Upper deck of a spraying drone's body, parallel to a lower deck 50 mm beneath. Datum: body centre, x forward, mm.
- Six arm blocks at 30° and every 60°, solid from radius 237 to 252. M3 threads at radii 195, 213 and 231, 21 either side of the centreline.
- M3 posts at radius 203, at 0° and every 60°, and at (±76, ±80).
- Six 2 mm walls at 212 from centre, at 0° and every 60°; 20 mm tabs centred 50 either side.
- Battery sockets, 14 across, at (-150, ±25.4) and (-150, ±46); their holder's M3 screws at (-150, ±60).
- Antenna foot: four M3 at 45° on a 32 circle about (180, 0). Its 3.6 cable drops at (172, 32) through a grommet for a 7 hole.
- Central hatch seal, 202 to 212 across; the main boards below are serviced inside it.
- A bead of silicone inside the body seals walls, blocks and battery sockets to this deck.

Each arm brings 87 N·m. Spray and washing. 300 a year.

The two decks take each arm's moment as a couple. With 3 mm sheets their mid-planes are 53 mm apart, so 87 N·m becomes 1.6 kN in the plane of this plate, or about 270 N at each of a block's six screws.

Phenolic laminate doesn't corrode under spray and is cheap in sheet. It is routed, which needs no tool of its own at 300 a year.

The outline is a hexagon with its corners cut off at radius 238. That laps each block's solid front by 1 mm, so the bay is shut there. The 200 mm opening leaves a 1 mm margin inside the seal.

Wall slots are 24 × 2.2 mm: their ends are round from the cutter, and the extra length lets a square 20 mm tab enter. Socket holes are 14.2 mm. Screw holes are 3.4 mm, and the 42 over the blocks and outer posts are countersunk for flush heads.

The part in CadQuery (millimetres):

```python
"""Top plate. z = 0 is its underside, 25 mm above the body's centre."""

from math import cos, radians, sin
import cadquery as cq

ARM_ANGLES = [30 + 60 * k for k in range(6)]
HINGE_R = 252
CLEAR = {3: 3.4, 4: 4.5, 5: 5.5}
FLUSH_HEAD = 6.72  # ISO 10642 M3
SIDES = (1, -1)
PLATE_T = 3
CORNER_R = 238
CORNER_W = 54
WALL_R = 212
TAB_AT = 50
TAB_SLOT = (24, 2.2)
OPENING_D = 200
EDGE_POSTS = [(203 * cos(radians(a - 30)), 203 * sin(radians(a - 30))) for a in ARM_ANGLES]
HATCH_POSTS = [(a * 76, b * 80) for a in SIDES for b in SIDES]
GROMMET_HOLE = 7
DECK_GROMMET = (172, 32)
BLOCK_SCREWS = [(x, s * 21) for x in (-21, -39, -57) for s in SIDES]
FUSE_PITCH = 50.8  # of a MEGA bolt-down fuse
POWER_X = -150
POWER_YS = (46, FUSE_PITCH / 2, -FUSE_PITCH / 2, -46)
POWER_D = 14
HOLDER_SCREW_Y = 60
MAST_X = 180
MAST_PCD = 32


def polar(r, angle):
    return r * cos(radians(angle)), r * sin(radians(angle))


def bolt_circle(d, count=4, start=45):
    return [polar(d / 2, start + 360 * k / count) for k in range(count)]


def across(width):
    return -width / 2, width / 2


def spot(angle, x, y):
    """Where a point x out along an arm and y across it lies in the plate."""
    c, s = cos(radians(angle)), sin(radians(angle))
    return x * c - y * s, x * s + y * c


BLOCK_HOLES = [spot(a, HINGE_R + x, y) for a in ARM_ANGLES for x, y in BLOCK_SCREWS]
MAST_HOLES = [(MAST_X + x, y) for x, y in bolt_circle(MAST_PCD)]
HOLDER_HOLES = [(POWER_X, s * HOLDER_SCREW_Y) for s in SIDES]


def body_plate():
    """The hexagon with the walls' slots."""
    plate = (
        cq.Workplane("XY")
        .polyline([spot(a, CORNER_R, y) for a in ARM_ANGLES for y in across(CORNER_W)])
        .close()
        .extrude(PLATE_T)
        .edges("|Z")
        .fillet(6)
    )
    slots = (
        cq.Workplane("XY")
        .pushPoints([(WALL_R, s * TAB_AT) for s in SIDES])
        .slot2D(*TAB_SLOT, angle=90)
        .extrude(PLATE_T)
    )
    for k in range(6):
        plate = plate.cut(slots.rotate((0, 0, 0), (0, 0, 1), 60 * k))
    return plate


result = (
    body_plate()
    .faces(">Z")
    .workplane(origin=(0, 0, PLATE_T))
    .pushPoints([(0, 0)])
    .hole(OPENING_D)
    .pushPoints([(POWER_X, y) for y in POWER_YS])
    .hole(POWER_D + 0.2)
    .pushPoints(HATCH_POSTS + MAST_HOLES + HOLDER_HOLES)
    .hole(CLEAR[3])
    .pushPoints([DECK_GROMMET])
    .hole(GROMMET_HOLE)
    .pushPoints(BLOCK_HOLES + EDGE_POSTS)
    .cskHole(CLEAR[3], FLUSH_HEAD, 90)
)
```
